A satellite turns itself by speeding up and slowing down small wheels; each must store at least 0.3 N m s at 6,000 rpm without shaking the camera. Heights count from the wheel unit's mounting face. The rotor turns inside a cover of 84 mm bore, between heights of 12 and 39 mm. It carries the motor's magnet ring, 53 mm outside, whose top lies at 25 mm, and sits on an 8.04 mm shaft with a 12 mm collar ending at 31 mm. Screw heads on the fixed part reach up to 29.5 mm near the shaft. The finished rotor, about 0.56 kg, must be balanced to G0.4 in its own bearings. Four go into each of 12 satellites a year.

Inertia in a small room calls for a dense rim. In stainless 303 a bell 80 mm across and 20 mm high has 5.4e-4 kg m², so it stores 5.4e-4 x 628 = 0.34 N m s. In aluminium the same shape would give about a third. The rim clears the cover by 2 mm.

The mass sits outside the magnet ring, which is bonded in a 53.03 seat against a shoulder at 25 mm. A 3 mm web at 31 mm passes over the screw heads. A hub, 6 mm long with the web, is pressed on the shaft with 0.04 mm of interference, down to the collar.

Two rows of six M3 holes, 12 mm apart in height, take trim screws, so that the rotor can be balanced in two planes; G0.4 allows only 0.36 g mm. Rim stress is about 8,000 x 25² = 5 MPa, no concern. Bore and outside are turned together from the open side, to run true.

The model, in CadQuery:

```python
"""Flywheel."""

import cadquery as cq

STATOR_Z = 14
FLYWHEEL_D, FLYWHEEL_H, MAGNET_D, WEB_Z, HUB_D = 80, 20, 53, 31, 8
MAGNET_Z, MAGNET_H = 12, 13  # the ring reaches 3 past the stator's teeth, for the Hall latches
TRIM_ROWS, TRIM_HOLES, TRIM_DEPTH = (18, 30), 6, 7


def make_flywheel():
    """A bell round the motor, with the magnet ring bonded against a shoulder. The rotor is balanced in its own bearings to G0.4 (0.36 g mm),
    by trim screws in two rows of holes"""
    rim, seat, shoulder = STATOR_Z + FLYWHEEL_H, MAGNET_D / 2 + 0.015, MAGNET_Z + MAGNET_H
    part = (
        cq.Workplane("XZ")
        .polyline([
            (seat + 0.4, STATOR_Z),
            (FLYWHEEL_D / 2 - 0.5, STATOR_Z),
            (FLYWHEEL_D / 2, STATOR_Z + 0.5),
            (FLYWHEEL_D / 2, rim - 0.5),
            (FLYWHEEL_D / 2 - 0.5, rim),
            (8, rim),
            (8, rim + 3),
            (HUB_D / 2, rim + 3),
            (HUB_D / 2, WEB_Z),
            (MAGNET_D / 2 - 1, WEB_Z),
            (MAGNET_D / 2 - 1, shoulder),
            (seat, shoulder),
            (seat, STATOR_Z + 0.4),
        ])
        .close()
        .revolve(360, (0, 0), (0, 1))
    )
    for z in TRIM_ROWS:
        trim = cq.Workplane("YZ", origin=(FLYWHEEL_D / 2, 0, z)).circle(3 / 2).extrude(-TRIM_DEPTH)
        for a in range(0, 360, 360 // TRIM_HOLES):
            part = part.cut(trim.rotate((0, 0, 0), (0, 0, 1), a))
    return part


result = make_flywheel()
```
